Two limit-switch cams of an actuator sit on this part, which turns them slowly on a fixed 3 mm steel pin. Measured from the back of the plastic gear that drives it, the gear's 6 mm bore runs from 0 to 3.8 mm, a plate with an 8.4 mm hole lies from 3.9 to 5.9, and the cams, 8 mm in the bore, lie from 6.1 to 12.1 and from 13.1 to 19.1. The pin ends at 17.9. An M3 set screw locks each cam at any angle. The cam lifts its switch roller 0.1 mm per millimetre of stroke, and wobble may cost 1 mm of stroke at most. There is no grease; 4,000 a year.

Wobble sets the bore. With 0.1 mm of lift per millimetre of stroke, 0.05 mm of play costs 0.5 mm, so the bore is reamed to 3.05 mm along its whole length. A plastic hub would creep under the set screws, so the sleeve is brass, which also runs dry on a steel pin.

The body is 7.97 mm across, a sliding fit in the cams, and ends at 19.5 mm, just past the second one. It is round, with no flat, because a flat would tie the cams to one angle. Its 2.5 mm wall takes the screw points.

The first 3.8 mm is turned down to 6.08 mm and knurled for the press into the gear, and the shoulder stops it at full depth.

CAD program (CadQuery, mm):

```python
"""Cam sleeve. Runs on the fixed pin and bears the cams' set screws; its knurled end is pressed into the plastic gear (the drum)."""

import cadquery as cq

RUN = 0.03  # off the body, so that the cams slide on
SLEEVE_BORE = 3.05
DRUM_D = 8
DRUM_L = 19.5
DRUM_BORE = 6
DRUM_HUB_L = 3.8
EDGE = 0.3

DRUM_SEAT_D = DRUM_BORE + 0.08

seat = (
    cq.Workplane("XY")
    .circle(DRUM_SEAT_D / 2)
    .extrude(DRUM_HUB_L)
    .faces("<Z")
    .edges()
    .chamfer(EDGE)
)

body = (
    cq.Workplane("XY", origin=(0, 0, DRUM_HUB_L))
    .circle((DRUM_D - RUN) / 2)
    .extrude(DRUM_L - DRUM_HUB_L)
    .faces("<Z or >Z")
    .edges()
    .chamfer(EDGE)
)

result = seat.union(body).faces(">Z").workplane().hole(SLEEVE_BORE)
```
